This plate carries a small servo motor on a gearbox and fixes the distance between their gears.

Datum: the gearbox's input shaft, x 0, y 0, in the plane of the housing's face. The motor's shaft must lie at x 0, y 31.5. The gears tolerate 0.14 mm less than that before they bind, and other fits use up part of it. The motor is 56 square, with a 40 mm spigot 3 high, a flange 9 thick and four holes for M5 on a 63 circle at 45°. Its pinion, 29 across, passes through the plate with the motor. The housing has M5 threads at x ±25, y −29 and 68, and 5 mm dowels at x 0, y −29 and 68. Its gear pocket opens over x ±29, y ±21, and over a 34 mm circle round the motor's shaft, for the pinion. It must be closed, as it holds oil.

Peak motor torque is 3.3 N·m. The motor hangs below. Allow for 3,000 a year.

What matters is one distance, 31.5 mm, between the motor's shaft and the gearbox's. The two dowels set it: the motor's pilot lies 60.5 mm from one and 36.5 mm from the other. So pilot, dowel holes and screw holes are all milled in one set-up, and the dowel holes are reamed to a position of 0.02 mm. The four screws only clamp.

The blank is ground flat bar in 6061-T6, so both faces are flat without further work. At 70 × 111 mm it covers the gear pocket with at least 6 mm to spare on every side. It is 8 mm thick, so an M5 × 16 through the 9 mm motor flange has 7 mm of thread.

The 40 mm pilot goes right through. That is one bore in place of two, and the 29 mm pinion passes it easily, so the motor can be changed with its pinion on. An O-ring groove round the pilot, inside the motor's screws, seals the plate to the motor, which has its own shaft seal. Two of the motor's screw holes, at x ±22.3, y 9.2, go through into the gear pocket outside that O-ring, so the screws are set with thread locker, which also seals their threads. A film of flange sealant closes the joint between plate and housing.

CAD program (OpenSCAD, mm):

```openscad
// J4 motor plate, drawn upside down: z 0 lies against the housing, and the motor sits on the upper face, z 8.
//
// The gearbox's input shaft is at x 137, y 30.

$fn = 96;
eps = 0.01;

LEAD_IN = 0.5;
CORD = 2;  // O-rings, squeezed by a fifth
CORD_GROOVE = [2.7, 1.6];  // width, depth

SPUR_MODULE = 1;
SPUR_PINION = 27;  // teeth
SPUR_WHEEL = 36;
DOWEL = 5;

MOTOR_PILOT = 40;
MOTOR_CIRCLE = 63;
MOTOR_SCREW = 5;

PLATE = 8;
PLATE_SCREW = 5.5;
J4_SHAFT = [137, 30];
J4_MOTOR = J4_SHAFT + [0, SPUR_MODULE * (SPUR_PINION + SPUR_WHEEL) / 2];
J4_PLATE_SCREWS = [for (x = [112, 162], y = [1, 98]) [x, y]];
J4_PLATE_DOWELS = [[137, 1], [137, 98]];
MOTOR_CORD = 46;

module through_hole(d) {
    translate([0, 0, -eps])
        cylinder(d = d, h = PLATE + 2 * eps);
}

// a seat has a mouth, with a lead-in
module motor_pilot() {
    through_hole(MOTOR_PILOT);
    translate([0, 0, PLATE - LEAD_IN])
        cylinder(r1 = MOTOR_PILOT / 2, r2 = MOTOR_PILOT / 2 + LEAD_IN + eps, h = LEAD_IN + eps);
}

module motor_screws() {
    for (a = [45 : 90 : 315])
        rotate([0, 0, a])
            translate([MOTOR_CIRCLE / 2, 0, 0])
                through_hole(MOTOR_SCREW);
}

// in a face, for an O-ring of that bore
module cord_groove(d) {
    translate([0, 0, PLATE - CORD_GROOVE[1]])
        linear_extrude(CORD_GROOVE[1] + eps)
            difference() {
                circle(d = d + CORD + CORD_GROOVE[0]);
                circle(d = d + CORD - CORD_GROOVE[0]);
            }
}

difference() {
    translate([102, -6, 0])
        cube([70, 111, PLATE]);

    translate(J4_MOTOR) {
        motor_pilot();
        motor_screws();
        cord_groove(MOTOR_CORD);
    }

    // screw holes
    for (p = J4_PLATE_SCREWS)
        translate(p)
            through_hole(PLATE_SCREW);

    // dowel holes
    for (p = J4_PLATE_DOWELS)
        translate(p)
            through_hole(DOWEL);
}
```
